The front axle of a small robot car rocks about a lengthwise 8 mm shoulder screw. This part holds the screw's bearings under the rear deck. Datum: the pivot axis, at the part's front face.
- The deck's flat underside is 9 mm above the axis. M4 x 10 screws come down through 2.28 mm sheet, 12.4 mm behind the datum and 19 mm each side. Two 3 mm dowels, 19.9 behind and 24 each side, stand 2 mm out into the deck.
- Two flanged bushes, 10 mm outside, 9.5 long overall, with flanges 15 x 1 and a 1 mm bend under the flange, go in from the two ends. The screw leaves 28 mm for part, flanges and 0.2 mm of play.
- The axle carries two 4 mm pins, 20.5 mm each side of the axis, which reach 4.9 mm behind the datum. They must end the rocking at 7 degrees each way.
- Worst load: 21 N m of yaw from a knock on one wheel.
- 1,500 a year.

The play fixes the length: 28 less two 1 mm flanges and 0.2 mm gives 25.8 mm. The block is 56 mm wide, to reach the screws and dowels, and 18 mm high with the axis at half height. I mill it from 6061-T6 bar, which takes threads and press fits.

Both bush seats are one 10 mm bore cut in a single pass, so the bushes line up. Its mouths have a 1 mm chamfer that clears the bend under each flange, and the flanges seat flat.

The stops are two pockets of 9 mm in the front face. A 4 mm pin has 2.5 mm to travel, and at 20.5 mm radius that is 7 degrees. They are 6.5 mm deep, so the pins don't touch the floor.

In a knock the dowels, 48 mm apart, take 21 N m as about 440 N each. Their seats are 6 mm deep with flat floors and 0.02 mm undersize. The M4 threads are 9.5 mm deep. The lower corners are rounded to 5 mm.

CAD program (OpenSCAD, mm):

```openscad
// Rear block. z runs back along the pivot axis from the front face; y is up, toward the deck.

$fn = 96;

eps = 0.01;
SIDES = [-1, 1];  // left, right
PITCH = 0.7;  // M4 coarse thread
EDGE = 0.3;  // broken edges and lead-ins
SEAM_FRONT = -42;
PIVOT_DROP = 9;
BLOCK_W = 56;
BLOCK_R = 5;
BOLT_L = 40;
BEARING_D = 10;
BEARING_LIP = 1;
BEARING_CHAMFER = BEARING_LIP;  // at both mouths of the bushes' bore: it clears the bend under each flange
BOLT_SEAT = 12;
PIVOT_END_PLAY = 0.1;
REAR_BLOCK_L = BOLT_L - BOLT_SEAT - 2 * (BEARING_LIP + PIVOT_END_PLAY);
REAR_BLOCK_X = SEAM_FRONT + PIVOT_END_PLAY + BEARING_LIP;
DOWEL_PRESS = 0.02;  // how much smaller a dowel's seat is; each dowel is pressed down to its seat's flat floor
STOP_Y = 20.5;
POCKET_D = 9;
POCKET_DEPTH = 6.5;
BLOCK_THREAD = 9.5;
BLOCK_DRILL = 13;
REAR_BLOCK_SCREW = [-28.5, 19];
DOWEL_D = 3;
DOWEL_SEAT = 6;
REAR_BLOCK_DOWEL = [-21, 24];

// What a drill leaves below z = 0: a chamfered mouth, the thread, the tap drill's run and its point.
module blind_hole(d, depth, core, core_depth) {
    rotate_extrude()
        polygon([
            [0, eps],
            [0, -core_depth - 0.3 * core],
            [core / 2, -core_depth],
            [core / 2, -depth],
            [d / 2, -depth],
            [d / 2, -EDGE],
            [d / 2 + EDGE + eps, eps]
        ]);
}

// A flat-bottomed hole below z = 0, with a lead-in.
module flat_hole(d, depth) {
    r = d / 2;
    rotate_extrude()
        polygon([[0, eps], [0, -depth], [r, -depth], [r, -EDGE], [r + EDGE + eps, eps]]);
}

// A through bore from z = 0 up, chamfered at both mouths.
module chamfered_bore(d, length, mouth) {
    r = d / 2;
    rotate_extrude()
        polygon([
            [0, -eps],
            [r + mouth + eps, -eps],
            [r, mouth],
            [r, length - mouth],
            [r + mouth + eps, length + eps],
            [0, length + eps]
        ]);
}

module block_section() {
    hull() {
        translate([-BLOCK_W / 2, 0])
            square([BLOCK_W, PIVOT_DROP]);
        for (s = SIDES)
            translate([s * (BLOCK_W / 2 - BLOCK_R), BLOCK_R - PIVOT_DROP])
                circle(BLOCK_R);
    }
}

// Places a hole in the top face, and its mirror image across the centre line.
module top_pair(at, start) {
    for (s = SIDES)
        translate([s * at[1], PIVOT_DROP, at[0] - start])
            rotate([-90, 0, 0])
                children();
}

// Start, screw and dowel are places in the car, whose x runs rearward; the block is drawn with start at z = 0.
module pivot_block(start, length, bore, screw, dowel, mouth = EDGE) {
    difference() {
        linear_extrude(length)
            block_section();
        chamfered_bore(bore, length, mouth);
        top_pair(screw, start)
            blind_hole(4, BLOCK_THREAD, 4 - PITCH, BLOCK_DRILL);
        top_pair(dowel, start)
            flat_hole(DOWEL_D - DOWEL_PRESS, DOWEL_SEAT);
    }
}

difference() {
    pivot_block(REAR_BLOCK_X, REAR_BLOCK_L, BEARING_D, REAR_BLOCK_SCREW, REAR_BLOCK_DOWEL, BEARING_CHAMFER);
    for (s = SIDES)
        translate([s * STOP_Y, 0, 0])
            rotate([180, 0, 0])
                flat_hole(POCKET_D, POCKET_DEPTH);
}
```
